Wanted: an electronics shelf in a robot's base. Datum: the base's vertical axis and the chassis plate's top; x across, y to the back, mm.

- Stands on M4 pillars 40 high at (±87, −55) and (±106, 62).
- Four 14 mm posts pass at (±75, ±48).
- Carries a control board on 90 × 50 about (0, 56) and a computer on 92 × 60 about (0, −46), on press-in M3 standoffs (4.2 holes).
- Takes a roof's M4 screws from above at (±80, −72) and (±84, 84).
- Holds a scanner's bracket by two M4 screws from the front: x ±46, 59 up, joint face at y −88. The scanner, 74 wide, must drop out between.
- Ties cables at (±60, −76), (±60, −4), (±94, 46), (±100, −60) and (−60, 72).

Wheel guards begin at x ±126. Everything on it, with the roof, weighs about 1 kg. 2,000 a year.

One laser-cut sheet of 2 mm steel carries it all, 228 mm wide and 176 mm deep, powder coated. It stays 12 mm clear of the guards on each side.

The scanner's bracket needs a vertical face, so two ears are bent up from the front edge instead of adding a bracket. Each is 16 mm wide. Between them 76 mm stays open, and the 74 mm scanner comes out with 1 mm on each side.

A loose nut behind a roof or bracket screw would have to be held with a spanner, so the sheet takes press-in M4 nuts in 5.4 mm holes. The boards stand on press-in M3 standoffs, which leaves every screw to be driven from above or from the front.

The posts pass through 15 mm holes with 0.5 mm all round, so the shelf is located only by its four pillars. Each cable tie loops through a pair of slots cut in the same pass.

CAD program (FreeCAD, mm):

```python
"""Deck. z = 0 is the floor, 89 below the chassis plate's top."""

import math
import FreeCAD as App
import Part
from FreeCAD import Vector

LID_SCREWS = [(s * x, y) for x, y in ((80, -72), (84, 84)) for s in (-1, 1)]
PLATE_Z = 85
PLATE_T = 4
PLATE_TOP = PLATE_Z + PLATE_T
DECK_Z, DECK_T = PLATE_TOP + 40, 2
POSTS = (150, 96)
POST_D = 14
DECK_POSTS = [(s * x, y) for s in (-1, 1) for x, y in ((87, -55), (106, 62))]
DECK_W, DECK_FRONT, DECK_BACK = 228, -83, 93
EAR_X, EAR_Y, EAR_Z, EAR_W = 46, -88, 148, 16  # two ears of the deck carry the lidar's bracket; the lidar drops out between them
TIE_SLOT, TIE_SPAN = (3, 5), 9  # a pair of slots leaves a bridge for a cable tie
SUPPLY_TIES = [(94, 46), (100, -60)]
DECK_TIES = [(s * 60, y) for s in (-1, 1) for y in (-4, -76)]
REAR_TIE = (-60, 72)
CONTROL_AT = (0, 56, DECK_Z + 8)
CONTROL_HOLES = (90, 50)
COMPUTER_HOLES = (92, 60)
NAV_AT = (0, -46, DECK_Z + 8)


def grid(pitch, at=(0, 0)):
    """The four corners of a hole pattern."""
    return [(at[0] + sx * pitch[0] / 2, at[1] + sy * pitch[1] / 2) for sx in (-1, 1) for sy in (-1, 1)]


def both_sides(half):
    """A right half that ends on the centre line, and its mirror image."""
    return half + [(-x, y) for x, y in reversed(half) if x]


def bent(x, t):
    """The section of an ear's sheet at x, bent with an inside radius of its thickness."""
    start, top = DECK_FRONT + 1, EAR_Z + EAR_W / 2
    cy, cz = EAR_Y + 2 * t, DECK_Z + 2 * t  # the bend's centre
    c = math.sqrt(0.5)

    def line(a, b):
        return Part.LineSegment(Vector(x, *a), Vector(x, *b)).toShape()

    def arc(a, m, b):
        return Part.Arc(Vector(x, *a), Vector(x, *m), Vector(x, *b)).toShape()

    return Part.Face(Part.Wire([
        line((start, DECK_Z), (cy, DECK_Z)),
        arc((cy, DECK_Z), (cy - 2 * t * c, cz - 2 * t * c), (EAR_Y, cz)),
        line((EAR_Y, cz), (EAR_Y, top)),
        line((EAR_Y, top), (EAR_Y + t, top)),
        line((EAR_Y + t, top), (EAR_Y + t, cz)),
        arc((EAR_Y + t, cz), (cy - t * c, cz - t * c), (cy, DECK_Z + t)),
        line((cy, DECK_Z + t), (start, DECK_Z + t)),
        line((start, DECK_Z + t), (start, DECK_Z)),
    ]))


def tie_slots(x, y):
    r = TIE_SLOT[0] / 2
    h = TIE_SLOT[1] / 2 - r
    z = DECK_Z - 1
    slots = []
    for cx in (x - TIE_SPAN / 2, x + TIE_SPAN / 2):
        a, b = Vector(cx + r, y - h, z), Vector(cx + r, y + h, z)
        c, d = Vector(cx - r, y + h, z), Vector(cx - r, y - h, z)
        wire = Part.Wire([
            Part.LineSegment(a, b).toShape(),
            Part.Arc(b, Vector(cx, y + h + r, z), c).toShape(),
            Part.LineSegment(c, d).toShape(),
            Part.Arc(d, Vector(cx, y - h - r, z), a).toShape(),
        ])
        slots.append(Part.Face(wire).extrude(Vector(0, 0, DECK_T + 2)))
    return slots


deck = Part.makeBox(DECK_W, DECK_BACK - DECK_FRONT, DECK_T, Vector(-DECK_W / 2, DECK_FRONT, DECK_Z))
deck = deck.makeFillet(6, [e for e in deck.Edges if abs(e.Length - DECK_T) < 1e-6])

cuts = []
for x, y in DECK_TIES + both_sides(SUPPLY_TIES) + [REAR_TIE]:
    cuts += tie_slots(x, y)
holes = {4.2: grid(CONTROL_HOLES, CONTROL_AT) + grid(COMPUTER_HOLES, NAV_AT), 4.5: DECK_POSTS, 5.4: LID_SCREWS, POST_D + 1: grid(POSTS)}
for d, places in holes.items():
    for x, y in places:
        cuts.append(Part.makeCylinder(d / 2, DECK_T + 2, Vector(x, y, DECK_Z - 1)))
deck = deck.cut(cuts)

ears = []
for s in (-1, 1):
    ear = bent(s * EAR_X - EAR_W / 2, DECK_T).extrude(Vector(EAR_W, 0, 0))
    hole = Part.makeCylinder(5.4 / 2, 2 * DECK_T, Vector(s * EAR_X, EAR_Y - DECK_T / 2, EAR_Z), Vector(0, 1, 0))
    ears.append(ear.cut(hole))

result = deck.fuse(ears).removeSplitter()
Part.show(result)
```
